- Sacrificial piece in the end stops of a robot's two lowest joints. It takes the energy when a joint overruns, and is then replaced.
- Seat: a flat steel face 14 mm wide and 17 mm high, at 98.5 mm radius on the lowest joint and 96.5 mm on the next. A 14 mm square rubber pad, 3 mm thick, sits on its free end.
- Room along the thrust: 18 mm without the pad, at the angle where the joint must stop.
- Normal knocks: up to 9 kN, without lasting damage.
- Overrun: 310 J, once.
- The steel blocks behind it hold up to 60 kN, though their screws may stretch.
- Spray-booth air; two of the four sit in the open.
- 1,200 a year, four to a robot.

The slug must stay whole at 9 kN and yield well before 60 kN. A 14 mm square fills the seat's width and has 196 mm². At 9 kN that is 46 MPa, well under the yield of half-hard pure aluminium.

In an overrun it should flatten steadily, not crack, which is why 1050-H14 is chosen over a stronger alloy. At 18 mm long it can shorten by half. Absorbing 310 J over 9 mm takes a mean force of 34 kN. The force climbs as the metal spreads and hardens, to an estimated 56 kN, so a crash test should confirm the margin.

The shape is a plain block: square bar, sawn to length and deburred. It is bonded to its seat, so it needs no holes, which would start cracks, and a crushed one is knocked off.

The part in CadQuery (millimetres):

```python
"""Stop slug."""

import cadquery as cq

STOP_W = 14
SLUG_L = 18


def make_stop_slug():
    """Soft aluminium that an overrun crushes; it is then replaced."""
    return cq.Workplane("XY").rect(STOP_W, STOP_W).extrude(SLUG_L)


result = make_stop_slug()
```
